Two AA cells lie side by side in a toy's handset, pointing opposite ways. At their upper end one metal part must connect them in series. No wire goes to it.

Take the origin midway between the cells, on the bay's floor at the end wall. The cells' axes are at x ±7.5, 7.15 mm above the floor. Along the wall runs a groove 0.75 mm wide, x ±13.6, behind a lip 1.1 mm thick and 4.2 mm high. A cell's shoulder may rest on the lip, with a plus cap only 1 mm high. The other cell is pressed by a 5 N coil spring, 3.8 mm inside, which is soldered to your part.

At x = 0 a slot, 3.3 x 0.75 mm, passes through the 1.2 mm floor. The circuit board lies directly beneath, 1.2 mm thick, with a window 4.6 mm wide that reaches 4.1 mm inward from the wall.

Current stays below 0.2 A. Dry indoor use; 200,000 a year.

The part is one stamped strip of DC01 steel, 0.5 mm thick and nickel-plated so that the spring can be soldered on and the contacts stay bright.

It is 26 mm wide, which leaves 0.6 mm at each end of the groove, and 11.65 mm high, so it stands well above both cell axes.

Each axis gets a dimple 0.6 mm high. On the plus side it is needed for contact: a 1 mm cap stops 0.85 mm from the wall, beyond the reach of a flat plate, while the dimple comes out to 1.1 mm. On the minus side the same dimple centres the spring.

A single tail, 3 mm wide, goes down the middle slot and is folded inward under the floor. Its tab reaches 0.55 mm below the floor, so it lies within the thickness of the board, inside the window. It only has to hold the strip, so one tail is enough.

CAD program (CadQuery, mm):

```python
"""Handset bridge."""

import math

import cadquery as cq

CELL_D = 14.3
CELL_PITCH = 15
CONTACT_T = 0.5
DIMPLE = (2.4, 0.6)
TAIL_W = 3
CONTACT_W, CONTACT_TOP = 11, 4.5
TAIL_ROOT, TAIL_BEND, TAB_L = 1, 0.25, 2  # the tail is folded under the floor of the bay: straight length, inner radius, tab


def contact_outline(cells, tail_x, tail):
    """A flat contact plate about the axis of its first cell, with corner radii; the tail goes through the bay's floor."""
    right, low, (x0, x1) = CONTACT_W / 2 + CELL_PITCH * (cells - 1), -CELL_D / 2, (tail_x - TAIL_W / 2, tail_x + TAIL_W / 2)
    return [(-CONTACT_W / 2, CONTACT_TOP, 1), (-CONTACT_W / 2, low, 0.5), (x0, low, 0), (x0, low - tail, 0), (x1, low - tail, 0), (x1, low, 0),
            (right, low, 0.5), (right, CONTACT_TOP, 1)]


def contact_blank(cells, tail_x, tail):
    outline, (flat, high) = contact_outline(cells, tail_x, tail), DIMPLE
    plate = cq.Workplane("XY").polyline([p[:2] for p in outline]).close().extrude(CONTACT_T)
    for x, y, r in outline:
        if r:
            plate = plate.edges("|Z").edges(cq.selectors.NearestToPointSelector((x, y, CONTACT_T / 2))).fillet(r)
    dimple = cq.Workplane(obj=cq.Solid.makeCone(flat / 2 + high, flat / 2, high))
    for k in range(cells):  # a dimple meets the cell's cap, or centres a spring
        plate = plate.union(dimple.translate((CELL_PITCH * k, 0, CONTACT_T)))
        plate = plate.cut(dimple.translate((CELL_PITCH * k, 0, 0)))
    return plate


cells = 2
tail_x = CELL_PITCH / 2

root, outer = -CELL_D / 2 - TAIL_ROOT, TAIL_BEND + CONTACT_T
c = math.sqrt(0.5)
tail = (
    cq.Workplane("YZ", origin=(tail_x, 0, 0))
    .moveTo(root, 0)
    .threePointArc((root - outer * c, outer - outer * c), (root - outer, outer))
    .lineTo(root - outer, outer + TAB_L)
    .lineTo(root - TAIL_BEND, outer + TAB_L)
    .lineTo(root - TAIL_BEND, outer)
    .threePointArc((root - TAIL_BEND * c, outer - TAIL_BEND * c), (root, CONTACT_T))
    .close()
    .extrude(TAIL_W / 2, both=True)
)

result = contact_blank(cells, tail_x, TAIL_ROOT).union(tail)
```
